In a charged-particle source, the beam leaves an extractor at up to 30 kV and is accelerated toward an earthed electrode. That electrode is the part wanted. It is fixed in the floor of a steel chamber of 108 mm bore; the floor is the datum and has a 16 mm hole on the beam axis. The extractor is a cup 42 mm across, with its flat face 30.7 mm above the floor. The field between the two should stay under 2 kV/mm. The source runs at 1e-9 mbar, and little gas may come up from the column below. Two sources per instrument make 120 parts a year.

A field of 2 kV/mm at 30 kV asks for 15 mm of gap. The head is 14 mm high, which leaves 16.7 mm, or 1.8 kV/mm.

The head is 50 mm across, wider than the extractor, and its top is flat over the middle 34 mm. Its upper edge has an 8 mm radius, which keeps the field low where it turns toward the wall.

The beam's opening is 2 mm for the first 6 mm, then 4 mm. The narrow part throttles gas from below, and the wider one keeps the rest of the wall away from the beam.

The stem is 16.04 mm across and 8 mm long. It is pressed into the 16 mm hole, so no screw traps gas. The part is turned from stainless 316 bar, stem first, and polished, since scratches start discharges.

The part in CadQuery (millimetres):

```python
"""Anode. The chamber's floor, the datum, lies at z = 16, and the beam's axis is z."""

import cadquery as cq

PRESS = 0.02
SOURCE_FLOOR = 16

anode = (
    cq.Workplane("XZ")
    .moveTo(2, SOURCE_FLOOR - 8)
    .lineTo(7.5, SOURCE_FLOOR - 8)
    .lineTo(8 + PRESS, SOURCE_FLOOR - 7)
    .lineTo(8 + PRESS, SOURCE_FLOOR)
    .lineTo(25, SOURCE_FLOOR)
    .lineTo(25, 30 - 8)
    .tangentArcPoint((25 - 8, 30), relative=False)
    .lineTo(1, 30)
    .lineTo(1, 24)
    .lineTo(2, 24)
    .close()
    .revolve(360, (0, 0, 0), (0, 1, 0))
)

result = anode
```
